Please design the piece that holds the tops of both rear dampers on a small four-wheeled robot.

Datum: the robot's centreline at floor level, in the plane of the tub's rear wall; x sideways, y forward, z up. The piece stands behind that wall, which has pilot holes for 2.9 mm tapping screws at x ±13, z 106.5 and x ±21, z 87. The gearbox passes through below, 28 mm wide and up to z 100.

The damper eyes are 5 mm wide, centred at x ±49, y 9.1, z 150. Each hangs on a 4 mm shoulder bolt, 16 mm under its head, with an M3 end. Two camber links with 5 mm eyes pivot at x ±30, y −8.7, z 91, on shoulder screws with a 2.9 mm tapping thread. A deck mount rests on top at z 156 and is screwed on from behind at x ±16, z 149.

Each damper pushes up with 78 N at full bump. Twenty a year.

Everything fastens to one upright plane, so the piece is a 6 mm plate against the tub's wall. Twenty a year won't pay for a mould, and a cut plate would need loose spacers, so it is sintered in PA12 with its bosses on.

- **Damper bosses:** tapered, 6.4 mm long. They reach forward to the eyes and leave each 0.4 mm of play on its bolt.
- **Nuts:** hexagonal pockets 1.8 mm deep in the back stop them turning, so the bolts tighten from the front.
- **Notch:** 28.6 mm wide and up to z 101, which clears the gearbox.
- **Windows:** two, with an 8 mm rib between them. The damper pushes 12.1 mm ahead of the plate's middle, a moment of 78 × 12.1 = 944 N mm. At z 124 about 13.6 mm of width is left on each side, so the stress is 944 / (13.6 × 6² / 6) = 12 MPa, well within PA12.
- **Top edge:** flat at z 156, so the deck's weight doesn't hang on screws.

The model, in build123d:

```python
"""Rear tower.

y is measured from the rear axle: the tub's wall, the brief's y = 0, lies at y = 16.9 here.
"""

import math
from types import SimpleNamespace
from build123d import *

TYRE_D = 120
AXLE_Z = TYRE_D / 2
SIDES = (1, -1)  # right, left
GAP = 0.2  # between printed faces that move
LEAD_IN = 0.4
PILOT, CLEAR = 2.3, 3.3  # holes for ST2.9 tapping screws
SHOULDER_D = 4
SHOULDER_L = 5.4
EYE_D = 8.4
TOWER_T = 6
REAR = SimpleNamespace(
    name="rear", frame=Pos(0, 0, AXLE_Z),
    pivot=(30, 3), hub_pin=(115, -13.5), link_in=(30, 31), link_out=(112, 16), link_plane=8.2,
    damper_top=(49, 90), damper_plane=26, damper_on_arm=57, stroke=28.5, nose=60, bolt=16,
    inner_ears=(-21, 21), inner_lug=(-12, 12), outer_ears=(-15.2, 13), outer_lug=(-7.5, 7.5), outer_fork=32, pocket_front=36.2, arm_t=7.5,
    wire=1.7, coils=8.5, spring_preload=7.7)  # 2.7 N/mm; a wheel bears 12 N as drawn, 34 N with the payload, 51 N at the bump rubber
REAR_TOWER_Y = REAR.link_plane + SHOULDER_L / 2  # its rear face
CASE_BOSS_D = 7
REAR_TOWER = [(14.3, 101), (14.3, 82), (26, 82), (35, 87), (35, 95), (29, 101), (37, 122), (55, 144), (55, 153), (51, 156)]
REAR_TOWER_SCREWS = [(side * x, z) for side in SIDES for x, z in ((13, 106.5), (21, 87))]
REAR_MOUNT_SCREWS = [(side * 16, 149) for side in SIDES]
CUT = Mode.SUBTRACT
X, Y, Z = Vector(1, 0, 0), Vector(0, 1, 0), Vector(0, 0, 1)


def mirrored(half):
    """A closed outline from its right half."""
    return [*half, *[(-u, v) for u, v in reversed(half) if u]]


def barrel(axis, span, d, *places, mode=Mode.ADD):
    """Bosses or bores along "x", "y" or "z"; a place gives the other two coordinates in the order x, y, z."""
    mid = sum(span) / 2
    points = [{"x": (mid, u, v), "y": (u, mid, v), "z": (u, v, mid)}[axis] for u, v in places or [(0, 0)]]
    with Locations(*points):
        Cylinder(d / 2, abs(span[1] - span[0]), rotation={"x": (0, 90, 0), "y": (90, 0, 0), "z": (0, 0, 0)}[axis], mode=mode)


def bore(axis, span, d, *places):
    barrel(axis, span, d, *places, mode=CUT)


def seat(axis, span, d, *places):
    """A bore with a lead-in at the first end of its span."""
    bore(axis, span, d, *places)
    way = {"x": X, "y": Y, "z": Z}[axis] * math.copysign(1, span[1] - span[0])
    mouths = [{"x": (span[0], u, v), "y": (u, span[0], v), "z": (u, v, span[0])}[axis] for u, v in places or [(0, 0)]]
    with Locations(*[Plane(mouth, z_dir=way) for mouth in mouths]):
        Cone(d / 2 + LEAD_IN, d / 2, LEAD_IN, align=(Align.CENTER, Align.CENTER, Align.MIN), mode=CUT)


def outline(points, radius=0, discs=()):
    """A sketch: a polygon with rounded corners, joined with discs (centre, diameter)."""
    area = sum(a[0] * b[1] - b[0] * a[1] for a, b in zip(points, [*points[1:], points[0]]))
    with BuildSketch() as sketch:
        Polygon(*(points if area > 0 else points[::-1]), align=None)
        if radius:
            fillet(sketch.vertices(), radius)
        for centre, d in discs:
            with Locations(centre):
                Circle(d / 2)
    return sketch.sketch


def prism(axis, span, sketch, mode=Mode.ADD, frame=Location()):
    """Extrudes a sketch along an axis; it is drawn in the other two coordinates, in the order x, y, z."""
    low, high = sorted(span)
    plane = {"x": Plane.YZ.offset(low), "y": Plane.XZ.offset(-high), "z": Plane.XY.offset(low)}[axis]
    extrude(frame * plane.location * sketch, amount=high - low, mode=mode)


def hexagon(across_flats, rotation=0):
    with BuildSketch() as sketch:
        RegularPolygon(across_flats / 2, 6, major_radius=False, rotation=rotation)
    return sketch.sketch


LOCK_NUTS = {3: (5.5, 2.4, 4), 4: (7, 3.2, 5)}  # across flats, height of the hexagon, height in all


def damper_bosses(end, face, lift=0):
    """A tower's two stand-offs for the dampers, on its face at that y."""
    x, w = end.damper_top
    tip = end.damper_plane - SHOULDER_L / 2
    for side in SIDES:
        with Locations(Plane((side * x, face, w + lift), z_dir=Y)):
            Cone(5, EYE_D / 2, tip - face, align=(Align.CENTER, Align.CENTER, Align.MIN))
        seat("y", (tip, face - TOWER_T), SHOULDER_D + GAP, (side * x, w + lift))


def nut_seat(end):
    """The y at which a damper's bolt ends its shoulder."""
    return end.damper_plane + SHOULDER_L / 2 - end.bolt


def nut_pockets(end, back):
    """They keep the nuts of the dampers' bolts from turning."""
    x, w = end.damper_top
    for side in SIDES:
        prism("y", (back, nut_seat(end)), Pos(side * x, w) * hexagon(LOCK_NUTS[3][0] + GAP), CUT, end.frame)


faces = (REAR_TOWER_Y, REAR_TOWER_Y + TOWER_T)
with BuildPart() as tower:
    prism("y", faces, outline(mirrored(REAR_TOWER), 1.5))
    for side in SIDES:
        prism("y", faces, outline([(side * 4, 124), (side * 29, 124), (side * 42, 142), (side * 4, 142)], 3), CUT)
    damper_bosses(REAR, faces[1], AXLE_Z)
    nut_pockets(REAR, faces[0])
    barrel("y", (faces[1], faces[1] + 2), CASE_BOSS_D, *REAR_MOUNT_SCREWS)
    bore("y", (faces[0], faces[1] + 2), PILOT, *REAR_MOUNT_SCREWS, *[(side * REAR.link_in[0], AXLE_Z + REAR.link_in[1]) for side in SIDES])
    bore("y", faces, CLEAR, *REAR_TOWER_SCREWS)

result = tower.part
```
